Datum: runway middle at floor level; x toward the car, z up.
- Job: guides a measuring column along 7000 mm, in a pit 8200 long and 270 deep.
- Rails: two lines at x ±310, seat z -185, four 1920 lengths each, M8 at 80.
- Rack: seat z -142, 31 M5 at x 394, pitch 246. An 8 wide scale tape lies beside it at x 358.
- End stops: two M12 at x -310 ±39, y ±3895.
- Floor covers: underside z -8, sixteen M8 at x ±150.
- Supports: 18 levelling wedges, tops z -230, x ±245, pitch 990, M16.
- One M6 earth screw.
- Room: x -390 to 450.
- Load: 6.8 kN moving; about 15 kN on one runner when the column hits a stop.
- Straightness matters more than strength. Dusty hall.
- 80 a year.

Rails, rack and scale need seats that stay true to each other over 8 m, so I put them all on one iron casting, 8100 mm long, and grind them together. The section is a box 222 mm high with a 45 mm ledge on each side. Its side walls are 26.5 mm thick and its top 25, and it is open below, with 16 ribbed bays that the cores can leave.

Between wedges, the box's two side walls alone would sag 6800 x 990³ / (48 x 110,000 x 48 million) = 0.03 mm under the full moving load.

A sand casting this long can be about 7 mm out, so the machined faces carry 12 mm of stock. Reliefs 4 mm deep beside the rail seats let the grinding wheel run out. The cast faces have 1.5° of draft. The wedge screws get 20 mm holes, so that the beam can be shifted into line before they are tightened. A screw's 24 mm head overlaps such a hole by only 2 mm, and by nothing on one side once the beam is shifted 2 mm. So each screw gets a hard washer (300 HV), 30 mm across and 3 mm thick, which the ledge has room for. Even after that shift, and with 0.5 mm of play on the screw, it overlaps the hole by 2.5 mm all round. The 70 mm screw then reaches 70 - 45 - 3 = 22 mm into the wedge.

The part in CadQuery (millimetres):

```python
"""Guide beam."""

import math
import cadquery as cq

X_TRAVEL = 7000
DRAFT = 1.5  # on castings
LEAD = math.tan(math.radians(DRAFT))
IRON_STOCK = 12  # on the machined faces
RUN_L = 8200
RUN_PARTS = 4
GAUGE = 310
TREAD_T = 8
PART_L = RUN_L / RUN_PARTS
PART_YS = [(k - (RUN_PARTS - 1) / 2) * PART_L for k in range(RUN_PARTS)]
BEAM_L, BEAM_OUT, BEAM_IN, BEAM_BOX, BEAM_WALL, BEAM_BAYS = 8100, 365, 410, 210, 25, 16
BEAM_Z, LEDGE_Z, RACK_LEDGE_X = -230, -185, 351  # underside, rail seats, and where the rack's ledge begins
BOX_FOOT = BEAM_BOX + LEAD * (-TREAD_T - LEDGE_Z - IRON_STOCK)  # where the box meets the ledges as cast
BOX_LAND, RELIEF = 7, (10, 4)  # what stays of the cast ledge beside the box, and the grinding wheel's reliefs
WEDGE_X = 245
WEDGE_PITCH = 990
WEDGE_PAIRS = 9
WELL_PITCH = 880
RAILS = {35: dict(h=29, pitch=80, sink=12, m=8)}
RAIL_L = {35: 1920}  # the runners stay on them with the buffers pressed in
X_RAIL_PARTS = 4  # lengths that are butted together along the beam
MODULE = 2
PINION_TEETH = 20
PINION_W = 20
PINION_NECK = 10
PINION_R, TOOTH = MODULE * PINION_TEETH / 2, math.pi * MODULE
RACK_H = 24
RACK_W = 18
RACK_FLANGE = 13
RACK_FLANGE_H = 12
RACK_SINK = 5.5
RACK_PITCH = 250
RACK_TEETH = {"X": 1190}
RACK_DROP, RACK_AT = RACK_H - MODULE + PINION_R, PINION_NECK + PINION_W / 2
FLANGE_AT = RACK_AT + (RACK_W + RACK_FLANGE) / 2  # the middle of the rack's screw flange
DRIVE_T = 36
STOPS = {"X": dict(thick=50, ear=20, holes=78, m=12, screw=40, buffer=(70, 70, 12))}
OVERRUN = 10  # from the end of travel to the buffer
SHOULDER_L = 580
SHOULDER_WEB = 25
X_PINION_Z = -100
RACK_Z = X_PINION_Z - RACK_DROP
LUG_T = 2
PLATE_BREAK = 0.5
THREAD = {5: 0.8, 6: 1, 8: 1.25, 12: 1.75}  # pitches


def row(count, pitch):
    return [(k - (count - 1) / 2) * pitch for k in range(count)]


def stop_reach(axis, travel, carriage):
    """From mid-travel to the middle of a stop, for a carriage of that length."""
    return (travel + carriage + STOPS[axis]["thick"]) / 2 + OVERRUN + STOPS[axis]["buffer"][1]


X_DRIVE_X = GAUGE + SHOULDER_WEB / 2 + DRIVE_T


def tap(places, m, length, grip):
    """Cutters for blind tapped holes at these points, with the thread two pitches and the drill four past the tip of the screw."""
    pitch = THREAD[m]
    deep, core = length - grip + 2 * pitch, round(m - pitch, 1) / 2
    end = deep + 2 * pitch
    profile = [(0, 0.5), (m / 2, 0.5), (m / 2, -deep), (core, -deep), (core, -end), (0, -end - 0.6 * core)]
    cutter = cq.Workplane("XZ").polyline(profile).close().revolve(360, (0, 0), (0, 1)).val()
    return places.eachpoint(lambda loc: cutter.moved(loc), True)


def outline(points):
    """A sketch through these corners; a third number rounds that corner."""
    sketch = cq.Sketch().polygon([p[:2] for p in [*points, points[0]]])
    for x, y, r in (p for p in points if len(p) > 2):
        sketch.reset().vertices(cq.selectors.NearestToPointSelector((x, y, 0))).fillet(r)
    return sketch.reset()


def both_hands(points):
    """The corners of a symmetric outline from those of its right half."""
    return [*points, *[(-p[0], *p[1:]) for p in points[::-1]]]


def beam_section():
    """A box with a ledge on each side. The reliefs beside the rails' seats are milled."""
    land, step, relief, cast = BOX_FOOT + BOX_LAND, RACK_LEDGE_X, LEDGE_Z - RELIEF[1], LEDGE_Z + IRON_STOCK
    by_rack = [(step - 1.3, relief, 3), (step + 2 - RELIEF[0], relief, 3), (step - RELIEF[0], LEDGE_Z)]
    by_box = [(land + RELIEF[0], LEDGE_Z), (land + RELIEF[0] - 2, relief, 3), (land, relief, 3), (land, cast)]
    return outline([(-BEAM_OUT - (LEDGE_Z - BEAM_Z) * LEAD, BEAM_Z), (BEAM_IN + (RACK_Z - BEAM_Z) * LEAD, BEAM_Z), (BEAM_IN, RACK_Z), (step, RACK_Z), *by_rack,
                    *both_hands([*by_box, (BOX_FOOT, cast, 6), (BEAM_BOX, -TREAD_T)]), (-BEAM_OUT, LEDGE_Z)])


def beam_form():
    """Ribbed, and open below."""
    pitch, low = (BEAM_L - 2 * BEAM_WALL) / BEAM_BAYS, BEAM_Z - 1
    a, b = BOX_FOOT - BEAM_WALL, (pitch - BEAM_WALL) / 2 + 3
    bay = (
        cq.Workplane(origin=(0, 0, low))
        .placeSketch(cq.Sketch().rect(2 * a, 2 * b).vertices().fillet(30).reset())
        .extrude(-low - TREAD_T - BEAM_WALL, taper=DRAFT)
        .faces(">Z").edges().fillet(10)
        .val()
    )
    bays = cq.Workplane().rarray(1, pitch, 1, BEAM_BAYS).eachpoint(lambda loc: bay.moved(loc), True)
    ends = (
        cq.Workplane("YZ")
        .polyline(both_hands([(BEAM_L / 2, low), (BEAM_L / 2 + LEAD * BEAM_Z, 0)])).close()
        .extrude(500, both=True)
    )
    return (
        cq.Workplane("XZ")
        .placeSketch(beam_section())
        .extrude(BEAM_L / 2 + 1, both=True)
        .intersect(ends)
        .cut(bays)
    )


beam = beam_form().faces("<Z").edges().chamfer(PLATE_BREAK)

# rails
rail = RAILS[35]
rail_ys = row(int((RAIL_L[35] - 20) // rail["pitch"]) + 1, rail["pitch"])
rail_places = cq.Workplane(origin=(0, 0, LEDGE_Z)).pushPoints(
    [(x, part + y) for x in (-GAUGE, GAUGE) for part in row(X_RAIL_PARTS, RAIL_L[35]) for y in rail_ys])
beam = beam.cut(tap(rail_places, rail["m"], 30, rail["h"] - rail["sink"]))

# rack
span = RACK_TEETH["X"] * TOOTH - 80
count = round(span / RACK_PITCH) + 1
rack_places = cq.Workplane(origin=(0, 0, RACK_Z)).pushPoints(
    [(X_DRIVE_X + FLANGE_AT, y) for y in row(count, span // (count - 1))])
beam = beam.cut(tap(rack_places, 5, 16, RACK_FLANGE_H - RACK_SINK))

# stops
stop = STOPS["X"]
stop_places = cq.Workplane(origin=(-GAUGE, 0, LEDGE_Z)).rarray(
    stop["holes"], 2 * stop_reach("X", X_TRAVEL, SHOULDER_L), 2, 2)
beam = beam.cut(tap(stop_places, stop["m"], stop["screw"], stop["ear"]))

# earth lead, square to the drafted side
box_y = PART_YS[0] - WELL_PITCH / 2  # the connector box that the earth lead comes from
earth_place = cq.Workplane(cq.Plane(
    origin=(BEAM_IN + (RACK_Z - LEDGE_Z) * LEAD, box_y - 325, LEDGE_Z), xDir=(0, 1, 0), normal=(1, 0, LEAD))).pushPoints([(0, 0)])
beam = beam.cut(tap(earth_place, 6, 8, LUG_T))

# middle treads, tapped through the wall
tread_holes = (
    cq.Workplane(origin=(0, 0, -TREAD_T))
    .pushPoints([(x, part + y) for part in PART_YS for x in row(2, 300) for y in row(2, 1640)])
    .circle(8 / 2)
    .extrude(-(BEAM_WALL + 1))
)
beam = beam.cut(tread_holes)

# wedges
wedge_holes = (
    cq.Workplane(origin=(0, 0, BEAM_Z))
    .rarray(2 * WEDGE_X, WEDGE_PITCH, 2, WEDGE_PAIRS)
    .circle(20 / 2)  # wide, to shift the beam into line; a hard washer 17 x 30 x 3 goes under each head
    .extrude(LEDGE_Z - BEAM_Z)
)
beam = beam.cut(wedge_holes)

result = beam
```
